A brushless motor of 19.3 mN·m and 29,000 rpm needs a pinion on its shaft to drive the first wheel of a servo's gearbox at 6.125:1. The wheel has 49 teeth of module 0.3, a shift of −0.55 and a face of 1 mm, and its axis is 8.55 mm away.

The shaft is stepped down to 1 mm, with a flat 0.4 mm from its axis. Measured from the step, it ends at 1.2 mm, the wheel lies between 0.15 and 1.15 mm, and a fixed roof is at 1.4 mm. The pinion is already on the motor when that goes in, and passes through a 4.2 mm hole. The gearbox is greased, and 10,000 are needed a year.

The ratio asks for eight teeth. So few would be undercut at their feet, and a shift of +0.55 avoids that. The tip comes to 3.2 mm, which passes the 4.2 mm hole with 0.5 mm all round.

The root is 1.98 mm across, so the rim round the shaft is only about 0.48 mm. A press fit could split it once it's hard. The bore is 1.02 mm instead, with a matching flat, and retaining compound fills the gap. The flat carries the torque.

The pinion is 1.2 mm long: it stops on the shaft's step, overlaps the wheel at both faces and stays 0.2 mm under the roof. At 19.3 / 1.2 = 16 N the teeth are lightly loaded but see the most turns in the gearbox, so they are hobbed in 16MnCr5 and case-hardened. At module 0.3 they are too fine for the usual gear grinders, and stay as hardened.

The model, in FreeCAD:

```python
"""Motor pinion. Heights are from the bottom of the servo's case: the shaft's step is at z = 22.4."""

import FreeCAD as App
import Part
from FreeCAD import Vector
from math import acos, cos, pi, radians, sin, tan

STAGES = {1: (0.3, 8, 49, 1), 2: (0.3, 13, 44, 1.3), 3: (0.3, 10, 47, 2.6), 4: (0.5, 10, 32, 4.4)}
PRESSURE_ANGLE = 20
SHIFTS = {1: (0.55, -0.55), 2: (0.6, -0.6), 3: (0.5, -0.5), 4: (0.45, -0.35)}  # pinion, wheel
TIP_RELIEF = {1: (0.13, 0), 2: (0.06, 0), 3: (0.08, 0), 4: (0.1, 0.05)}  # off the diameter, so that each tip keeps a land
THINNING = {1: 0.02, 2: 0.015, 3: 0.01, 4: 0.01}  # off the thickness of each tooth, for backlash
PINION_Z = {1: (22.4, 23.6), 2: (22.55, 25.15), 3: (26.35, 32.55), 4: (25.3, 32.55)}  # both ends of each pinion's teeth
MOTOR_SHAFT_END = 1
MOTOR_FLAT = 0.4
BOND_GAP = 0.02  # for retaining compound in the motor pinion, whose rim is too thin to press on


def polar(r, angle):
    return Vector(r * cos(angle), r * sin(angle), 0)


def spline(points):
    curve = Part.BSplineCurve()
    curve.interpolate(points)
    return curve.toShape()


def tip_d(stage, wheel):
    module, *teeth, _ = STAGES[stage]
    return module * (teeth[wheel] + 2 + 2 * SHIFTS[stage][wheel]) - TIP_RELIEF[stage][wheel]


def half_tooth(r, stage, teeth, shift):
    """Half the angle that an involute tooth takes up at radius r."""
    module, a = STAGES[stage][0], radians(PRESSURE_ANGLE)
    b = acos(min(1, module * teeth / 2 * cos(a) / r))
    return (pi / 2 + 2 * shift * tan(a) - THINNING[stage] / module) / teeth + tan(a) - a - tan(b) + b


def toothed(stage, teeth, shift, tip):
    """An involute outline, with a tooth on +x."""
    module = STAGES[stage][0]
    root, top = module * (teeth / 2 - 1.25 + shift), tip / 2
    foot = max(root, module * teeth / 2 * cos(radians(PRESSURE_ANGLE)))
    flank = [(r, half_tooth(r, stage, teeth, shift)) for r in (foot + (top - foot) * f for f in (0, 0.15, 0.4, 0.7, 1))]
    pitch, heel, edges = 2 * pi / teeth, flank[0][1], []
    for at in (k * pitch for k in range(teeth)):
        rising = [polar(r, at - half) for r, half in flank]
        falling = [polar(r, at + half) for r, half in reversed(flank)]
        if foot > root:
            edges.append(Part.LineSegment(polar(root, at - heel), rising[0]).toShape())
        edges.append(spline(rising))
        edges.append(Part.Arc(rising[-1], polar(top, at), falling[0]).toShape())
        edges.append(spline(falling))
        if foot > root:
            edges.append(Part.LineSegment(falling[-1], polar(root, at + heel)).toShape())
        edges.append(Part.Arc(*(polar(root, at + turn) for turn in (heel, pitch / 2, pitch - heel))).toShape())
    return Part.Face(Part.Wire(edges))


def stage_outline(stage, wheel):
    return toothed(stage, STAGES[stage][1 + wheel], SHIFTS[stage][wheel], tip_d(stage, wheel))


def pinion_teeth(stage):
    start, end = PINION_Z[stage]
    return stage_outline(stage, False).translated(Vector(0, 0, start)).extrude(Vector(0, 0, end - start))


bore_r, height = (MOTOR_SHAFT_END + BOND_GAP) / 2, PINION_Z[1][1]
bore = Part.makeCylinder(bore_r, height)
flat = Part.makeBox(1, 2, height + 2, Vector(MOTOR_FLAT + BOND_GAP / 2, -1, -1))
pinion = pinion_teeth(1).cut(bore.cut(flat))

result = pinion
Part.show(result)
```
